At the end of each arm of a multicopter, two motors sit back to back on one piece; sixteen are needed a year, for outdoor use. From the rotor axis: each motor has a 77 mm centring rim, 12 mm deep, with a sensor board and its plug below that, and six M6 screws on a 96 mm circle, the first at 30 degrees from the arm. The arm's end face is at 109 mm, with a 30 mm pilot and four M8 screws, 46 mm apart across and 40 mm in height; sensor leads enter the arm through the pilot. Two 35 mm tubes at 120 and 240 degrees to the arm start at 47 mm and carry a guard ring. The motor seats may be at most 80 mm apart. Both motors together lift 1,260 N.

Room for the motors' backs sets the height, not strength. At 68 mm between seats, rims and boards leave about 41 mm in the middle for plugs and leads. One 77 mm bore runs right through, so both motors centre on the same cut.

At the arm's face the thrust makes 1,260 x 109 = 137 N m. Screw rows 40 mm apart turn that into 1.7 kN a screw, little for an M8 in a hole 20 mm deep.

The piece is milled from 6061-T6 plate. A neck 64 mm wide reaches the arm, with a window in it that saves mass. Two bosses 46 mm wide hold the tubes in sockets 25 mm deep and 0.1 mm oversize, for bonding. Three scallops remove metal between screws, and leave 6.5 mm of wall round the bore. The motor screws have blind holes 15 mm deep in each face. Anodising protects it outdoors.

CAD program (build123d, mm):

```python
"""Motor mount. Two motors sit on it back to back; the arm's end is screwed to its neck, and two struts are bonded in"""

from math import cos, hypot, radians, sin
from build123d import *

GLUE = 0.05
STRUT_D = 35
STRUT_ANGLES = (120, 240)
STRUT_SEAT = 47
FOOT_SCREW_R = 48
RETAINER_R = 38.5
MOUNT_H, MOUNT_R, MOUNT_BOSS_R, NECK_W, NECK_END, STRUT_BOSS, PILOT_D = 68, 44, 9, 64, 109, (72, 46), 30
SCALLOP_AT, SCALLOP_R = 70, 25
PLUG_SCREWS = (46, 40)
ALONG_X = Rot(0, 90, 0)


def polar(r, angle):
    return r * cos(radians(angle)), r * sin(radians(angle))


def grid(dx, dy):
    return [(sx * dx / 2, sy * dy / 2) for sx in (1, -1) for sy in (1, -1)]


def circle_of(r, count, first=0):
    return [polar(r, first + 360 * k / count) for k in range(count)]


FOOT_SCREWS = circle_of(FOOT_SCREW_R, 6, 30)

reach, wide = STRUT_BOSS
with BuildPart() as p:
    with BuildSketch() as plan:
        Circle(MOUNT_R + MOUNT_BOSS_R + 3)
        Rectangle(NECK_END, NECK_W, align=(Align.MIN, Align.CENTER))
        for angle in STRUT_ANGLES:
            Rectangle(reach, wide, align=(Align.MIN, Align.CENTER), rotation=angle)
        fillet([v for v in plan.vertices() if hypot(v.X, v.Y) < reach - 10], 10)
        Circle(RETAINER_R, mode=Mode.SUBTRACT)
        with PolarLocations(SCALLOP_AT, 3, 60):
            Circle(SCALLOP_R, mode=Mode.SUBTRACT)
        with Locations((NECK_END - 34, 0)):
            RectangleRounded(40, PILOT_D + 2, 10, mode=Mode.SUBTRACT)
    extrude(amount=MOUNT_H / 2, both=True)
    chamfer([e for e in p.edges().filter_by(GeomType.CIRCLE) if abs(e.radius - RETAINER_R) < 0.01], 0.4)
    for up in (0, 180):
        with Locations(Rot(up, 0, 0) * Pos(0, 0, MOUNT_H / 2)), Locations(*FOOT_SCREWS):
            Hole(3, 15)
    with Locations(Pos(NECK_END, 0, 0) * ALONG_X):
        Hole(PILOT_D / 2, NECK_END - RETAINER_R + 6)
        with Locations(*grid(*PLUG_SCREWS[::-1])):
            Hole(4, 20)
    with Locations(*(Rot(0, 0, angle) * Pos(reach, 0, 0) * ALONG_X for angle in STRUT_ANGLES)):
        Hole(STRUT_D / 2 + GLUE, reach - STRUT_SEAT)

result = p.part
```
